The little finger of our exoskeleton needs a rigid bridge that passes one servo's motion on to its two outer joints. It has three parallel 3 mm pivots. With C as origin and x toward G, they are C (0, 0), E (20, −8.7) and G (40.3, 0).

- At C you straddle a fork 9.5 mm wide.
- At E a stay comes in: two 2.5 mm cheeks with 4.5 mm between them, 9.5 mm over all and 5.2 mm deep. It lies on the inside of the bend and closes to 32 degrees from the line EG.
- At G you straddle a link 9.5 mm wide.

The pins take 15 mm between head and clip. At stall, G is loaded with about 10 N, nearly square to EG. Dry indoor use, 12 a year.

At C and G the bridge goes outside everything else, so it has cheeks from 5 to 7.5 mm off centre, 15 mm over all. At E it also puts a 4 mm tongue inside the stay's slot, so the pin is held on both sides of each stay cheek.

The tongue and the two arms must be joined somewhere beyond E. A 4 mm round cross-post does it, about 8 mm along the arms. On straight arms the stay would hit that post at 32 degrees, so the arms bow 2.5 mm outward.

The shank is 4 mm thick and deepens from 5 to 7 mm at E, where the bending is greatest. Beyond the post the two 5 by 2.5 mm arms carry 10 N × 14 mm = 140 N mm, about 8 MPa with their edges chamfered.

PLA printed solid on its edge suits this, since the layers follow both arms. The three bores are drilled in line to 3.1 mm.

The part in CadQuery (millimetres):

```python
"""Little bridge."""

import math
import cadquery as cq

BORE_D = 3.1
EYE_D = 6.4
BORE_LEAD = 0.3
TONGUE = 2  # half the thickness of a link in the middle layer
WIDE = (5, 7.5)  # inner and outer face, off centre, of a cheek outside a narrow fork
BAR_W = 5
FORK_R = 1.5
EDGE, LEAD_IN = 0.7, 0.4  # chamfers on cheeks and on eyes
KNEE_D = 7
LITTLE = {"C": (27.5, -44.5), "E": (45, -31.5), "G": (47.5, -9.5)}


def local(pins, a, b, name):
    """Where a pivot lies in the frame of the link from a to b."""
    start = cq.Vector(pins[a])
    frame = cq.Plane(origin=start, xDir=cq.Vector(pins[b]) - start, normal=(0, 0, 1))
    return frame.toLocalCoords(cq.Vector(pins[name]))


def layer(outline, low, high, edge):
    """An outline raised between two heights, with chamfered edges."""
    return outline.extrude(high - low).edges("<Z or >Z").chamfer(edge).translate((0, 0, low))


def cheeks(outline, faces, edge):
    """The same outline on both sides of the middle layer."""
    return layer(outline, *faces, edge).mirror("XY", union=True)


def disc(at, d):
    return cq.Workplane("XY").moveTo(at.x, at.y).circle(d / 2)


def taper(a, a_d, b, b_d):
    """Two round ends of different diameters, and the tangents between them."""
    span = b - a
    heading = math.atan2(span.y, span.x)
    lean = math.acos((a_d - b_d) / 2 / span.Length)

    def rim(centre, d, turn):
        return centre + cq.Vector(math.cos(heading + turn), math.sin(heading + turn), 0) * (d / 2)

    start, front = rim(a, a_d, lean), rim(b, b_d, -lean)
    return (
        cq.Workplane("XY")
        .moveTo(start.x, start.y)
        .threePointArc(rim(a, a_d, math.pi), rim(a, a_d, -lean))
        .lineTo(front.x, front.y)
        .threePointArc(rim(b, b_d, 0), rim(b, b_d, lean))
        .close()
    )


def arc_slot(arc, width):
    """A bar of even width along an arc, with round ends."""

    def side(t, offset):
        tangent = arc.tangentAt(t)
        return arc.positionAt(t) + cq.Vector(-tangent.y, tangent.x, 0) * offset

    r = width / 2
    start = side(0, r)
    return (
        cq.Workplane("XY")
        .moveTo(start.x, start.y)
        .threePointArc(side(0.5, r), side(1, r))
        .threePointArc(arc.positionAt(1) + arc.tangentAt(1) * r, side(1, -r))
        .threePointArc(side(0.5, -r), side(0, -r))
        .threePointArc(arc.positionAt(0) - arc.tangentAt(0) * r, start)
        .close()
    )


def fork(faces, depth, shoulder):
    """Two rounded cheeks round a pin at the origin; their stem lies toward +x."""
    inner, outer = faces
    sections = [
        cq.Sketch().rect(width, 2 * half).vertices().fillet(FORK_R).moved(cq.Location(cq.Vector(0, 0, x)))
        for x, width, half in (
            (0, BAR_W + 0.2, outer),
            (depth + 1, BAR_W + 0.2, outer),
            (depth + shoulder, BAR_W - 0.6, TONGUE - 0.3),
        )
    ]
    gap = cq.Workplane("XY").box(2 * depth, 2 * EYE_D, 2 * inner).edges("|Y").fillet(1)
    return (
        cq.Workplane("YZ")
        .placeSketch(*sections)
        .loft(ruled=True)
        .cut(gap)
        .union(cheeks(disc(cq.Vector(0, 0, 0), EYE_D), faces, LEAD_IN))
    )


pins = LITTLE

# In one piece, so that one servo bends all three joints
knee, end = local(pins, "C", "G", "E"), local(pins, "C", "G", "G")
chord = (end - knee).normalized()
bow = cq.Edge.makeThreePointArc(
    knee, (knee + end) * 0.5 + cq.Vector(chord.y, -chord.x, 0) * 2.5, end
)
post = bow.positionAt(0.36)

link = (
    fork(WIDE, 5.5, 4.5)
    .rotate((0, 0, 0), (0, 0, 1), math.degrees(math.atan2(knee.y, knee.x)))
    .union(layer(taper(knee.normalized() * 8.5, BAR_W, knee, KNEE_D), -TONGUE, TONGUE, EDGE))
    .union(cheeks(arc_slot(bow, BAR_W), WIDE, EDGE))
)
for at in (knee, end):
    link = link.union(cheeks(disc(at, EYE_D), WIDE, LEAD_IN))
link = link.union(layer(taper(knee, KNEE_D, post, BAR_W - 0.6), -TONGUE, TONGUE, EDGE))
link = link.union(disc(post, BAR_W - 1).extrude(WIDE[1] - 1, both=True))

# Holes along z, right through
bores = (
    cq.Workplane("XY")
    .pushPoints([(0, 0), (knee.x, knee.y), (end.x, end.y)])
    .circle(BORE_D / 2)
    .extrude(20, both=True)
)
link = link.cut(bores)

# A chamfer at every mouth of the pivot bores
link = (
    link.edges("%CIRCLE")
    .filter(lambda e: abs(2 * e.radius() - BORE_D) < 0.01)
    .chamfer(BORE_LEAD)
)

result = link
```
